- Encloses the right half of a robot's upper tier, from front seam to rear seam; a second half closes the left.
- Datum: centre of the lower plate's underside; x toward this side, y to the rear, z up.
- Two plates, 447 x 537 mm with corners of about R40, undersides at z = 0 and 190.5, each 9.53 thick. M3 threads in their edges, at z = 4.8 and 195.3: front x = 5 and 135; rear x = 5 and 160; side y = ±172 (lower) and 0 (upper).
- Seam straps behind both seams, z = 44.5 to 184.5, reaching 14 mm behind this half, are joined to it for good.
- Front: stereo camera on the centre line at z = 28, glass 114 x 19.5; antenna stud of 6.35 mm at x = 69, z = 85.5.
- Rear: at least 14 cm² of air outlet.
- Comes off sideways. White, indoors. 20 a year.

At 20 a year a moulded shell is out, so this half is one 1.52 mm sheet of 5052, laser-cut flat and rolled round two corners of 40 mm outside radius. It is 200.6 mm high: it starts just below the lower plate and ends flush with the upper one. The plates back both long edges, so the skin needs no folded rims.

Rolling never lands a hole exactly, so the eleven screw holes are slots, 4.8 x 3.4 mm, long in the direction of the roll. The seam stops 0.3 mm short of the centre line.

The camera sits across the seam, so this half carries half of a 125 x 26 mm slot, which clears the glass all round. The antenna gets a 6.7 mm hole, which needs no plug during powder coating: a coat of 0.08 mm on its wall leaves 6.54 mm for the 6.35 mm stud, where a 6.5 mm hole would keep only 6.34 mm. At the rear, eight upright slots of 5 x 40 mm give 15.6 cm² of outlet. The seam straps are welded on before powder coating.

The model, in build123d:

```python
"""Upper cover right.

z = 0 is the cover's lower edge, 0.53 mm below the lower plate's underside.
x runs toward the other half, so this one lies at negative x; y runs to the rear.
"""

import math
from build123d import *

SKIN = 1.52  # covers
PLATE = 9.53
CLEAR = {3: 3.4, 4: 4.5, 5: 5.5, 6: 6.6}
CLINCH_HOLE = {3: 4.2, 4: 5.4, 6: 8.7}
COVER_SLOT = 1.4  # the covers' holes are this much longer round the body, to take up the rolling
WIDTH, LENGTH, CORNER = 450, 540, 40
HALF_W, HALF_L = WIDTH / 2, LENGTH / 2
IN_W, IN_L = HALF_W - SKIN, HALF_L - SKIN  # inside the covers
BASE_Z = 100
POST_L = 181
BASE_TOP = BASE_Z + PLATE
WAIST_Z = BASE_TOP + POST_L
WAIST_TOP = WAIST_Z + PLATE
DECK_Z = WAIST_TOP + POST_L
DECK_TOP = DECK_Z + PLATE
UPPER_Z = 290
UPPER_GAP = 0.6
FRONT_SCREW_X = 135
REAR_SCREW_X = 160
UPPER_SEAM_X = 5
SIDE_SCREW_Y = 172
STRAP_SCREW_Z = (342, 411)
VENT = (5, 40, 12, 8)  # slot width, length, pitch and count at the rear
VENT_X, VENT_Z = 85, 420
CLIP_Y, CLIP_Z = 102, 334.5  # two screws in the left side
CAMERA_Z = 318.5
CAMERA_SLOT = (125, 26)
BLADE_X, BLADE_Z, BLADE_ANGLE = 69, 376, 33
SMA_HOLE = 6.7  # the powder coat on its wall takes 0.16 of this
POWER_Y, POWER_Z, BUTTON_HOLE = -60, 435, 22.3
STOP_Y, STOP_Z = 186, 399
CUP_W = 64
CUP_R = 10
CUP_PITCH = 68
UP = (0, 0, 1)
FRONT = (0, -1, 0)
REAR = (0, 1, 0)
LEFT = (1, 0, 0)


def facing(point, way):
    """A place whose z axis points the given way."""
    return Plane(point, z_dir=way).location


def grid(pitch, middle=(0, 0)):
    return [(middle[0] + a * pitch[0] / 2, middle[1] + b * pitch[1] / 2) for a in (1, -1) for b in (1, -1)]


class Fold:
    """The section of a bent sheet: corners of its middle line in a plane, thickness and inside radius."""

    def __init__(self, plane, corners, thickness, radius):
        self.plane, self.thickness, self.radius = plane, thickness, radius
        self.corners = [Vector(*c) for c in corners]
        self.ways = [(b - a).normalized() for a, b in zip(self.corners, self.corners[1:])]
        self.turns = [math.atan2(a.cross(b).Z, a.dot(b)) for a, b in zip(self.ways, self.ways[1:])]
        backs = [0, *((radius + thickness / 2) * math.tan(abs(t) / 2) for t in self.turns), 0]
        self.flats = [(self.corners[k] + w * backs[k], self.corners[k + 1] - w * backs[k + 1]) for k, w in enumerate(self.ways)]

    def face(self):
        sides = []
        for side in (self.thickness / 2, -self.thickness / 2):
            runs = [(a + Vector(-w.Y, w.X) * side, b + Vector(-w.Y, w.X) * side) for (a, b), w in zip(self.flats, self.ways)]
            arcs = [Edge.make_tangent_arc(p[1], w, q[0]) for p, q, w in zip(runs, runs[1:], self.ways)]
            sides.append((runs[0][0], runs[-1][1], [Edge.make_line(*r) for r in runs] + arcs))
        (a0, a1, one), (b0, b1, other) = sides
        return self.plane * Face(Wire([*one, *other, Edge.make_line(a0, b0), Edge.make_line(a1, b1)]))


def wrap(side, front_x, rear_x):
    """Plan of a cover half, from the front seam round one side to the rear."""
    x, y = side * (HALF_W - SKIN / 2), HALF_L - SKIN / 2
    return Fold(Plane.XY, [(side * front_x, -y), (x, -y), (x, y), (side * rear_x, y)], SKIN, CORNER - SKIN)


def both_sides(spots):
    """Screws in a plate's edge, mirrored about the centre line: (x, y, way out)."""
    return [(s * x, y, (s * way[0], way[1], 0)) for s in (1, -1) for x, y, way in spots]


UPPER_ENDS = [(UPPER_SEAM_X, -IN_L, FRONT), (FRONT_SCREW_X, -IN_L, FRONT), (UPPER_SEAM_X, IN_L, REAR), (REAR_SCREW_X, IN_L, REAR)]
WAIST_EDGE = both_sides(UPPER_ENDS + [(IN_W, -SIDE_SCREW_Y, LEFT), (IN_W, SIDE_SCREW_Y, LEFT)])
DECK_EDGE = both_sides(UPPER_ENDS + [(IN_W, 0, LEFT)])


def edge_places(spots, z, out=0):
    return [facing(Vector(x, y, z) + Vector(way) * out, way) for x, y, way in spots]


UPPER_FOLD = {s: wrap(s, UPPER_GAP / 2, UPPER_GAP / 2) for s in (1, -1)}
STRAP_SCREWS = [facing((UPPER_SEAM_X, e * HALF_L, z), (0, e, 0)) for e in (-1, 1) for z in STRAP_SCREW_Z]
UPPER_SCREWS = edge_places(WAIST_EDGE, WAIST_Z + PLATE / 2, SKIN) + edge_places(DECK_EDGE, DECK_Z + PLATE / 2, SKIN)
BLADES = [Plane((s * BLADE_X, -HALF_L, BLADE_Z), (s * math.cos(math.radians(BLADE_ANGLE)), 0, math.sin(math.radians(BLADE_ANGLE))), FRONT).location for s in (1, -1)]
STOP_AT = Plane((HALF_W, STOP_Y, STOP_Z), REAR, LEFT).location
POWER_AT = Plane((HALF_W, POWER_Y, POWER_Z), REAR, LEFT).location
CLIP_SCREWS = [Plane((HALF_W, e * CLIP_Y, CLIP_Z), REAR, LEFT).location for e in (1, -1)]
CUP_SCREWS = [STOP_AT * Pos(x, y) for x, y in grid((CUP_PITCH, CUP_PITCH))]


def lowered(places, z):
    return [Pos(0, 0, -z) * p for p in places]


def lying(places):
    """Sketch planes on an upright wall, with x level."""
    return [Plane(p.position, Vector(UP).cross(p.z_axis.direction), p.z_axis.direction) for p in places]


side = -1

section = UPPER_FOLD[side].face()
with BuildPart() as cover:
    extrude(section, DECK_TOP - UPPER_Z, dir=UP)
    with BuildSketch(*lying(lowered(UPPER_SCREWS + STRAP_SCREWS, UPPER_Z))):
        SlotOverall(CLEAR[3] + COVER_SLOT, CLEAR[3])
    extrude(amount=-SKIN, mode=Mode.SUBTRACT)
    with Locations(*lowered(BLADES, UPPER_Z)):
        Hole(SMA_HOLE / 2, SKIN)
    with BuildSketch(Plane.XZ.offset(HALF_L)):
        with Locations((0, CAMERA_Z - UPPER_Z)):
            SlotOverall(*CAMERA_SLOT)
    extrude(amount=-SKIN, mode=Mode.SUBTRACT)
    with BuildSketch(Plane.XZ.offset(-HALF_L)):
        with Locations((side * VENT_X, VENT_Z - UPPER_Z)):
            with GridLocations(VENT[2], 0, VENT[3], 1):
                SlotOverall(VENT[1], VENT[0], rotation=90)
    extrude(amount=SKIN, mode=Mode.SUBTRACT)
    if side > 0:
        with Locations(*lowered([POWER_AT], UPPER_Z)):
            Hole(BUTTON_HOLE / 2, SKIN)
        with Locations(*lowered(CUP_SCREWS, UPPER_Z)):
            Hole(CLINCH_HOLE[3] / 2, SKIN)
        with Locations(*lowered(CLIP_SCREWS, UPPER_Z)):
            Hole(CLEAR[3] / 2, SKIN)
        with BuildSketch(*lowered([STOP_AT], UPPER_Z)):
            RectangleRounded(CUP_W + 1, CUP_W + 1, CUP_R + 0.5)
        extrude(amount=-SKIN, mode=Mode.SUBTRACT)

result = cover.part
```
